This part spans our stacker's body and carries the steering tiller and the plastic deck. Datum is the tiller's axis, on the truck's middle; "ahead" is towards the operator.

It rests on level steel ledges, 364 to 404 mm out on each side, from 110 ahead to 40 behind. The walls stand at 404 and end about 50 ahead; beyond that the ledges reach out only to 395, and at the front edge the cover's inside is at 403. The tiller column has a 70 mm spigot, 8 mm long, and four 9 mm holes on a 49 mm radius at 45°. Deck pillars with M6 studs stand 240 either side, 44 ahead; 160 left, 28 behind; and 310 right, 42 behind. A controller carrier below has M5 threads 150 either side, 75 ahead. An angle sensor hangs below from M4 screws 50 either side, and a socket's lead drops 321 left, 16 behind. The deck's battery switch hangs down beside the plate, 227 to 297 right, from 57 behind.

The deck hides everything from 56 ahead backwards, yet all must lift off as one. Somebody will sit on it: 1 kN. 200 a year.

It is a beam between two walls with many fixing points, so I make it one flat 10 mm plate of S355, laser cut, drilled and tapped. A folded sheet would be lighter, but the column needs a flat, thick seat and its M8 screws need thread.

The weakest section is through the 70.4 mm hole for the column's spigot. There I let the rear edge bulge to 68 mm, which leaves 107 mm of plate. A person's 1 kN at mid-span bends it with 1000 N x 728 mm / 4 = 182 N m, or about 101 MPa.

Four M8 screws hold it to the ledges, 70 and 98 mm ahead of the axis. All are in front of the deck's edge, as are the two carrier screws, so with the cover off six screws free the lot. Ahead of the walls the plate steps in to 395 mm to clear the cover.

Pillars and sensor screw into tapped holes. A 20 mm hole passes the socket's lead.

The model, in CadQuery:

```python
"""Bridge. The origin is on the tiller's axis at the plate's underside, with x to the right and y away from the operator.

The points of deck, socket and controller carrier count from the mast's middle, 350 behind that axis; STEER_Y brings them over.
"""

import math
import cadquery as cq

SIDES = (1, -1)
CLEAR = {3: 3.4, 4: 4.5, 5: 5.5, 6: 6.6, 8: 9, 10: 11, 12: 13.5, 16: 17.5}  # ISO 273 clearance holes
HALF, WALL_T = 410, 6
INSIDE = HALF - WALL_T
BRIDGE_T = 10
BRIDGE_FRONT = -110
BRIDGE_REAR = 54
BRIDGE_STEP, BRIDGE_INSET = -50, 9  # ahead of the walls, bridge and ledges step in to clear the cover
BRIDGE_SCREWS = [(s * (INSIDE - 26), y) for s in SIDES for y in (-70, -98)]  # ahead of the deck, so that they lie open once the cover is off
DECK_SCREWS = [(s * 240, -394) for s in SIDES] + [(-160, -322), (310, -308)]
SOCKET = (-321, -334)
STEER_Y = -350
COLUMN_SCREWS = (49, 4, 45)
RACK_HEADS = [(s * 150, -425) for s in SIDES]


def mirrored(corners):
    """The corners of a right half, followed by those of the left."""
    return [*corners, *[(-c[0], *c[1:]) for c in reversed(corners)]]


def circle_of(radius, count, first):
    return [(radius * math.cos(a), radius * math.sin(a)) for a in (math.radians(first + 360 * k / count) for k in range(count))]


stepped = INSIDE - BRIDGE_INSET
# corners (x, y, radius)
corners = mirrored([
    (stepped, BRIDGE_FRONT, 8),
    (stepped, BRIDGE_STEP - 15, 10),
    (INSIDE - 1, BRIDGE_STEP, 10),
    (INSIDE - 1, BRIDGE_REAR, 5),
    (110, BRIDGE_REAR, 40),
    (60, 68, 40),
])

bridge = cq.Workplane("XY").polyline([(x, y) for x, y, _ in corners]).close().extrude(BRIDGE_T)
for x, y, radius in corners:
    bridge = bridge.edges(cq.selectors.NearestToPointSelector((x, y, BRIDGE_T / 2))).fillet(radius)

bridge = (
    bridge.faces(">Z")
    .workplane(origin=(0, 0, 0))
    .pushPoints([(0, 0)])
    .hole(70.4)
    .pushPoints(circle_of(*COLUMN_SCREWS))
    .hole(8)
    .pushPoints(BRIDGE_SCREWS)
    .hole(CLEAR[8])
    .pushPoints([(x, y - STEER_Y) for x, y in RACK_HEADS])
    .hole(CLEAR[5])
    .pushPoints([(x, y - STEER_Y) for x, y in DECK_SCREWS])
    .hole(6)
    .pushPoints([(s * 50, 0) for s in SIDES])
    .hole(4)
    .pushPoints([(SOCKET[0], SOCKET[1] - STEER_Y)])
    .hole(20)
)

result = bridge
```
